- On the end of a motor-driven ball screw, this part holds an encoder ring and passes an end screw's clamp force into the stack of hubs below.
- Datum: the upper face of the brake hub, 13 mm across with an 8 mm bore. Heights go up.
- The ball screw's end, 7.98 mm in diameter, stands up to +1.5 mm and has an M5 thread. The M5 socket screw has a head of 8.5 mm and is tightened to 8 kN.
- The fixed brake body leaves an opening of 14 mm up to +2 mm.
- Encoder ring: 12 mm bore, 18 mm outside, 3 mm high. It faces a sensor between +2 and +6.5 mm, 9.5 mm from the axis.
- Speed up to 3,300 rpm.
- 100 a year.

The clamp force must reach the hub and not the ball screw's end. The cap therefore stands on the hub with a rim of 12 mm outside and 8 mm inside, which slips over the end and centres on it. Its floor begins at +1.8 mm, 0.3 above the end.

That floor is 1.7 mm thick. At 8 kN the shear round the 8 mm bore is 8,000 / (π × 8 × 1.7) = 187 MPa. Soft aluminium would give way, so the cap is C45 steel, turned from bar and blackened.

A collar of 15 mm carries the encoder ring. It wouldn't pass the brake's 14 mm opening, so it starts at +2.5 mm, just above. The ring sits from +3.5 to +6.5 on a seat of 11.94 mm, which leaves a film for adhesive. The ring's seat is turned first. A 9 mm recess inside it takes the lower 3 mm of the screw's head, which saves height.

The model, in build123d:

```python
"""Encoder cap."""

import math
from build123d import *

LEAD_IN = 0.5
BOND = 0.06
PITCH = {2: 0.4, 3: 0.5, 4: 0.7, 5: 0.8, 6: 1, 8: 1.25, 10: 1.5, 12: 1.75, 16: 1.5}  # M16 is a fine thread
CLEARANCE = {2: 2.4, 3: 3.4, 4: 4.5, 5: 5.5, 6: 6.6, 8: 9, 10: 11, 12: 13.5}


def rod(at, way, d, length):
    return Solid.make_cylinder(d / 2, length, Plane(origin=at, z_dir=way))


def core_depth(hole):
    return hole.depth + 1.5 * PITCH[hole.d] + 0.2 if hole.kind == "tap" else hole.depth


def bores(holes):
    """The rooms that holes take."""
    rooms = [rod(h.at, h.way, h.d, h.depth) for h in holes]
    rooms += [rod(h.at, h.way, round(h.d - PITCH[h.d], 1), core_depth(h)) for h in holes if h.kind == "tap"]
    return rooms + [rod(h.at, h.way, h.sink_d, h.sink) for h in holes if h.sink]


def cut(rooms):
    add(rooms, mode=Mode.SUBTRACT)


def drill(holes):
    cut(bores(holes))


def broken(profile, lead_in=LEAD_IN):
    """A turned profile, corners as (radius, z), with a lead-in chamfer on each square outer corner."""
    points = [Vector(r, z) for r, z in profile]
    turn = sum(a.cross(b).Z for a, b in zip(points, points[1:] + points[:1]))
    out = []
    for a, b, c in zip(points[-1:] + points[:-1], points, points[1:] + points[:1]):
        u, v = (b - a).normalized(), (c - b).normalized()
        size = min(lead_in, 0.3 * (b - a).length, 0.3 * (c - b).length)
        square = u.cross(v).Z * math.copysign(1, turn) > 0.99 and b.X > 0
        out += [b - u * size, b + v * size] if square else [b]
    return [(round(p.X, 3), round(p.Y, 3)) for p in out]


def half_section(profile):
    return Face(Wire.make_polygon([(r, 0, z) for r, z in profile]))


SCREW_TOP = -213.5
WRIST_MOTOR = (8, 30, 50)
HUB_D = 12
BRAKE_HUB_TOP = -215
WRIST_ENCODER = (HUB_D, 18, 3)
WRIST_ENCODER_Z = -211.5


def encoder_cap_profile():
    """The brake hub's upper face is at z = -215. The bore centres on the ball screw's end, and the floor stays clear of its end face; the encoder ring lies on the collar."""
    bore, r, seat, step_z, floor = WRIST_MOTOR[0] / 2, HUB_D / 2, (HUB_D - BOND) / 2, WRIST_ENCODER_Z, SCREW_TOP + 0.3
    top = step_z + WRIST_ENCODER[2]
    return broken([(bore, BRAKE_HUB_TOP), (r, BRAKE_HUB_TOP), (r, step_z - 1), (r + 1.5, step_z - 1), (r + 1.5, step_z), (seat, step_z), (seat, top), (4.5, top), (4.5, step_z),
                   (CLEARANCE[5] / 2, step_z), (CLEARANCE[5] / 2, floor), (bore, floor)], 0.2)


profile = encoder_cap_profile()
holes = ()

with BuildPart() as piece:
    revolve(half_section(profile), Axis.Z)
    if holes:
        drill(holes)

result = piece.part
```
